- Joins a hinged solar panel to the metal yoke that swings it, on a lunar rover.
- Datum: the hinge line, at the panel's middle; y is negative toward the panel.
- Yoke: flat land 18 mm wide, 29.5 mm above the hinge line, from y = +4 to −7, with two M2.5 threads, 7.5 mm deep, at x ±4.5, y −1.5.
- Panel: 1.6 mm circuit laminate, level with the land, starting at y = −10. It has 2.2 mm holes at x ±5, y −14 and −20.
- Under the first two holes lies a 2.5 mm steel stiffener with M2 threads; under the others there is room for nuts.
- The stiffener must stay electrically insulated from the yoke.
- Loads: 0.37 N m of bending from the hinge springs; 25 N across the joint at launch.
- Only the top side is free. Four are needed a year.

Land and panel are level, so a flat bridge plate over both is enough. It must insulate, which rules out metal. PPSU is tough and machines cleanly, and at four a year milling from plate is the obvious route.

The plate is 18 mm wide, like the land, and 28 mm long: it covers the land fully and reaches 14 mm onto the panel. Its 5.5 mm thickness keeps bending low where it crosses the 3 mm gap: 370 / (18 × 5.5² / 6) = 4 MPa. Even with the two larger screw heads counted as cut right through, 370 / (6.8 × 5.5² / 6) = 11 MPa, low enough for a polymer that stays loaded in storage. At launch the 25 N can act in any direction. From the hinge line to the plate's mid-thickness at the panel's edge is 10 mm along and 29.5 + 2.75 = 32.25 mm up, so the arm is at most √(10² + 32.25²) = 34 mm, and the load adds up to 850 N mm. That makes 1220 / (18 × 5.5² / 6) = 13 MPa at the gap and less than 1220 / (6.8 × 5.5² / 6) = 36 MPa at the heads, about half of PPSU's strength of about 70 MPa.

Two M2.5 screws hold it to the yoke and four M2 to the panel, all countersunk, so nothing stands above the top face. The first panel screws run into the steel stiffener and the rear two into nuts. No screw touches both yoke and stiffener. The corners have a 1.5 mm radius.

The model, in FreeCAD:

```python
"""Root block. The origin is 29.5 mm above the hinge line, level with the land; Z is up."""

import FreeCAD as App
import Part
from FreeCAD import Vector

ROOT_SPAR_Y = -14
ROOT_BLOCK, ROOT_T, ROOT_SCREWS, ROOT_YOKE_SCREW, ARRAY_YOKE_Y = (18, 28), 5.5, [(5, ROOT_SPAR_Y), (5, -20)], (4.5, -1.5), (-7, 4)
CLEAR = {2: 2.4, 2.5: 2.9, 3: 3.4, 4: 4.5}
HEADS = {"ISO4762": {2: (3.8, 2, 1.5), 2.5: (4.5, 2.5, 2), 3: (5.5, 3, 2.5), 4: (7, 4, 3)},
         "ISO7380": {2.5: (4.7, 1.4, 1.5), 3: (5.7, 1.65, 2)},
         "ISO7045": {2: (4, 1.6, 1.3)},
         "ISO10642": {2: (4.48, 1.24, 1.3), 2.5: (5.6, 1.55, 1.5), 3: (6.72, 1.86, 2)}}
DOWN = Vector(0, 0, -1)


def drilled(shape, mouths, along, d, depth):
    return shape.cut([Part.makeCylinder(d / 2, depth, m, along) for m in mouths])


def countersunk(shape, mouths, along, d, depth):
    head = HEADS["ISO10642"][d][0]
    shape = drilled(shape, mouths, along, CLEAR[d], depth)
    return shape.cut([Part.makeCone(head / 2, d / 2, (head - d) / 2, m, along) for m in mouths])


def level(points, z):
    return [Vector(x, y, z) for x, y in points]


ROOT_BOLTS = [(s * x, y) for x, y in ROOT_SCREWS for s in (-1, 1)]

piece = Part.makeBox(ROOT_BLOCK[0], ROOT_BLOCK[1], ROOT_T,
                     Vector(-ROOT_BLOCK[0] / 2, ARRAY_YOKE_Y[1] - ROOT_BLOCK[1], 0))
piece = piece.makeFillet(1.5, [e for e in piece.Edges if e.BoundBox.ZLength > ROOT_T / 2])
piece = countersunk(piece, level(ROOT_BOLTS, ROOT_T), DOWN, 2, ROOT_T)
piece = countersunk(piece, [Vector(s * ROOT_YOKE_SCREW[0], ROOT_YOKE_SCREW[1], ROOT_T) for s in (-1, 1)], DOWN, 2.5, ROOT_T)

result = piece
Part.show(result)
```
